In a 480 V servo motor, enamelled wire of 0.6 mm is wound by needle into the slots of a 75 mm iron stack and must be kept from the iron, with at least 3 mm of surface path at both ends, at up to 155 °C. Seen from the motor's axis, a slot's mouth is 3.2 mm wide from radius 25.2 to 26.6 mm; behind it the slot is 7.4 mm wide and opens to 13.5 mm at 37.9 mm, and its floor is two flats meeting in a 12 mm radius. The needle needs 2.2 mm of free mouth, a rotor of 24.5 mm radius turns inside, and 240,000 slots are filled a year. After winding, a wedge 4.6 mm wide and 0.5 mm thick shuts each slot from inside; it lies on the liner, across the mouth, and keeps the wire back from it.

The section is constant, so the liner is a channel drawn to the slot's shape and cut to length. PPSU keeps its stiffness at the winding's temperature, and the channel holds itself open for the needle.

The wall is 0.5 mm. Two walls in the 3.2 mm mouth leave exactly the 2.2 mm that the needle needs; anything thicker would block it.

The liner is 81 mm long and stands 3 mm out of each end of the stack, which gives the surface path. It lines the whole slot, and its lips turn down through the mouth over the tooth tips, so the wire can't touch a tip on its way in. The lips stop at radius 25.4 mm, 0.2 mm behind the iron's bore and clear of the rotor.

The model, in build123d:

```python
"""Slot liner."""

import functools
import math
from build123d import *

SHEET = 0.5
SHEETS = 150
STACK_L = SHEET * SHEETS
STATOR_BORE = 50.4
TEETH, TOOTH_W, SLOT_TOP, SLOT_FLOOR, SLOT_GAP, SLOT_R, TIP_R, FLOOR_R = 12, 6.6, 26.6, 38.3, 3.2, 0.8, 0.3, 12  # the floor stands square to each tooth
HALF_PITCH = 180 / TEETH
LINER_T, LINER_OVER, LINER_LIP = 0.5, 3, 25.4  # 3 mm of path at least from wire to iron: over its ends, and over its lips once the wedge is in
LINER_L = STACK_L + 2 * LINER_OVER


def tan(degrees):
    return math.tan(math.radians(degrees))


def outline(corners, plane=Plane.XY):
    """A face through corners (x, y) or (x, y, radius)."""
    face = Face(Wire.make_polygon([c[:2] for c in corners]))
    for x, y, radius in (c for c in corners if len(c) > 2):
        face = face.fillet_2d(radius, [face.vertices().sort_by_distance((x, y, 0))[0]])
    return plane * face


def turn_point(place, degrees):
    return tuple(Vector(place).rotate(Axis.Z, degrees))[:2]


def slot_corners(reach=STATOR_BORE / 2 - 1, inset=0):
    """One slot, on the x axis, from one side of its mouth round to the other."""
    top, flank, floor, lean = SLOT_TOP + inset, TOOTH_W / 2 + inset, SLOT_FLOOR - inset, math.cos(math.radians(HALF_PITCH))
    half = [(reach, SLOT_GAP / 2 - inset), (top, SLOT_GAP / 2 - inset, TIP_R + inset), (top, top * tan(HALF_PITCH) - flank / lean, SLOT_R - inset),
            (*turn_point((floor, -flank), HALF_PITCH), SLOT_R - inset)]
    return [*half, (floor / lean, 0, FLOOR_R - inset), *((x, -y, *r) for x, y, *r in half[::-1])]


@functools.cache
def make_slot_liner():
    """Lines the whole slot and stands out at both ends; its lips turn down over the tooth tips."""
    with BuildPart() as liner:
        extrude(outline(slot_corners(LINER_LIP) + slot_corners(LINER_LIP, LINER_T)[::-1]), amount=LINER_L, dir=(0, 0, 1))
    return liner.part


result = make_slot_liner()
```
